- This is the fixed head of a hand-held bottle capper. Two jaws swing on it, and a carriage slides below it.
- Datum: midway between the jaw pins; x across, y along the pins, z up.
- Jaw pins: 6 mm steel, at x = ±8.5, z = 0. The block turns on them. About 0.35 kN each in use, twice that at overload.
- Jaw cheeks: inner faces 40 mm apart. The jaws' backs sweep over the pins, each no nearer than 9.1 mm to its own pin's axis: down to z = 9 at x = ±9.7, 8.7 at ±11 and 6.6 at ±15.
- Plunger: 8 mm steel rod, knurled where the block grips it, on the z axis, from z = −2.8 down to −45, held for good.
- Spring: 2.2 mm wire with an oval end turn, 17.9 x 23.8 mm inside, its wire centred at z = −10.15. It pulls down with 12 to 69 N and must hook on without tools.
- Carriage: its ring, 12 to 17 mm across, stops against the block at z = −14.8.
- Room: x within ±15.
- Wet household use; 100,000 a year.

The loads are small, but five neighbours meet here, so one moulding in PA6-GF30 does the work. It is moulded along the pin holes, and pockets cored from both faces leave 2 mm walls above and below and a 2 mm middle web.

The 6.2 mm pin holes run through tubes of 5.2 mm radius. The block is 39.6 mm long and turns freely between the cheeks.

A post 17.4 mm across stands 6.05 mm below the underside, and its end is the carriage's stop. The plunger's socket enters there, 12 mm deep and 7.95 mm across, so the 8 mm rod presses in.

Two cleats on the post reach 11.2 mm from the axis. The spring's end turn drops over them the long way (23.8 mm) and a quarter turn brings its narrow way (17.9 mm) under them. A small butt at the wire's tip stops it turning further.

CAD program (FreeCAD, mm):

```python
"""Top block."""

import math

import FreeCAD as App
import Part
from FreeCAD import Vector

DRAFT = 0.6
PIVOT_X = 8.5                                # jaw rivets, from the middle
CARRIAGE_DROP = 38.5
HOLE_D = 6.2
FORK_Y = 27.5
BODY_Y = 19.8
DECK_Z = 8.7
COLLAR_H = 3
SLEEVE_H = 12
BLOCK_X, BLOCK_Z, FLANGE_X, TUBE_R = 11, 8.75, 14, 5.2
BLOCK_WALL, BLOCK_POST, BLOCK_RIB = 2, 4.4, 1.4
PLUNGER_D, SOCKET_DEPTH, TIGHT = 8, 12, 0.05
SPIGOT_R, GROOVE = 8.7, 2.5                  # post inside the spring
CLEAT_X, CLEAT_W, CLEAT_T, CLEAT_H = 11.2, 5, 1.5, 3
BUTT_X, BUTT_Y, BUTT_T, BUTT_H = 9.4, -4.7, 1.2, 2.4            # stop for the wire's tip
COLLAR_Z = DECK_Z + COLLAR_H
SPRING_ROOM = CARRIAGE_DROP - COLLAR_Z - BLOCK_Z
POST_H = SPRING_ROOM - SLEEVE_H
SLOPE = math.tan(math.radians(DRAFT))
HAIR = 0.0005                                # least radius of an inner corner, so that its arc never vanishes


def outline(y):
    """The block's section at y, drawn in by the draft. Inner corners round out as it shrinks."""
    inset = max(abs(y) * SLOPE, HAIR)

    def turn(x, z, r, start, end):
        """Three points of an arc about (x, z), between two directions of the outward normal."""
        angles = [math.radians(a) for a in (start, (start + end) / 2, end)]
        return [Vector(x + (r - inset) * math.cos(a), y, z + (r - inset) * math.sin(a)) for a in angles]

    flange_z = -BLOCK_Z + BLOCK_WALL
    tube_z = math.sqrt(TUBE_R ** 2 - (BLOCK_X - PIVOT_X) ** 2)      # where the tube leaves the side
    tube_a = math.degrees(math.atan2(tube_z, BLOCK_X - PIVOT_X))
    side = [
        [Vector(FLANGE_X - inset, y, -BLOCK_Z + inset)],
        [Vector(FLANGE_X - inset, y, flange_z - inset)],
        turn(BLOCK_X, flange_z, 0, 90, 0),
        turn(BLOCK_X, -tube_z, 0, 0, -tube_a),
        turn(PIVOT_X, 0, TUBE_R, -tube_a, tube_a),
        turn(BLOCK_X, tube_z, 0, tube_a, 0),
        turn(BLOCK_X - BLOCK_WALL, BLOCK_Z - BLOCK_WALL, BLOCK_WALL, 0, 90),
    ]
    runs = side + [[Vector(-p.x, p.y, p.z) for p in reversed(run)] for run in reversed(side)]
    edges = []
    for run, following in zip(runs, runs[1:] + runs[:1]):
        if len(run) == 3:
            edges.append(Part.Arc(*run).toShape())
        if run[-1].distanceToPoint(following[0]) > 1e-6:
            edges.append(Part.makeLine(run[-1], following[0]))
    return Part.Wire(edges)


def pocket():
    """The pocket at +x, +y. It narrows by the draft on its way in and leaves the tube standing."""
    depth = BODY_Y - BLOCK_WALL / 2
    sections = []
    for y, inset in ((BODY_Y, 0), (BODY_Y - depth, depth * SLOPE)):
        x1, x2 = BLOCK_RIB / 2 + inset, BLOCK_X - BLOCK_POST - inset
        z = BLOCK_Z - BLOCK_WALL - inset
        sections.append(Part.makePolygon([
            Vector(x1, y, -z), Vector(x2, y, -z), Vector(x2, y, z), Vector(x1, y, z), Vector(x1, y, -z),
        ]))
    tube = Part.makeCone(TUBE_R, TUBE_R + depth * SLOPE, depth, Vector(PIVOT_X, BODY_Y, 0), Vector(0, -1, 0))
    return Part.makeLoft(sections, True, True).cut(tube)


def rivet_holes(places, d=HOLE_D):
    return [
        Part.makeCylinder(d / 2, 2 * (FORK_Y + 1), Vector(x, -FORK_Y - 1, z), Vector(0, 1, 0))
        for x, z in places
    ]


def spigot(height):
    """Stands on z = 0 inside the spring. The oval end turn drops over the two cleats, and a quarter turn
    hooks it under them; the butt at the wire's tip then stops it turning further."""
    post = Part.makeCone(SPIGOT_R, SPIGOT_R - (height + 1) * SLOPE, height + 1, Vector(0, 0, -1))
    profile = [(SPIGOT_R - 1, GROOVE), (CLEAT_X, GROOVE), (CLEAT_X, GROOVE + CLEAT_T),
               (SPIGOT_R - 1, GROOVE + CLEAT_H), (SPIGOT_R - 1, GROOVE)]
    cleat = Part.Face(Part.makePolygon([Vector(x, -CLEAT_W / 2, z) for x, z in profile]))
    cleat = cleat.extrude(Vector(0, CLEAT_W, 0))
    butt = Part.makeBox(BUTT_X, BUTT_T, BUTT_H, Vector(0, BUTT_Y - BUTT_T, 0))
    return post.multiFuse([cleat, cleat.mirror(Vector(0, 0, 0), Vector(1, 0, 0)), butt])


pivots = [(PIVOT_X, 0), (-PIVOT_X, 0)]
underside = App.Placement(Vector(0, 0, -BLOCK_Z), App.Rotation(Vector(1, -1, 0), 180))
post = spigot(POST_H)                        # its end is the carriage's upper stop
post.Placement = underside.multiply(post.Placement)

block = Part.makeLoft([outline(-BODY_Y), outline(0), outline(BODY_Y)], True, True)
right = pocket()
left = right.mirror(Vector(0, 0, 0), Vector(1, 0, 0))
for tool in (right, left):
    block = block.cut(tool)
    block = block.cut(tool.mirror(Vector(0, 0, 0), Vector(0, 1, 0)))
block = block.fuse(post)

# the plunger's socket
boss = Part.makeCylinder(
    PLUNGER_D / 2 + BLOCK_WALL, SOCKET_DEPTH + BLOCK_WALL - POST_H, Vector(0, 0, -BLOCK_Z)
)
socket = Part.makeCylinder((PLUNGER_D - TIGHT) / 2, SOCKET_DEPTH, Vector(0, 0, -BLOCK_Z - POST_H))
block = block.fuse(boss)
for hole in rivet_holes(pivots):
    block = block.cut(hole)
block = block.cut(socket)

result = block.removeSplitter()
Part.show(result)
```
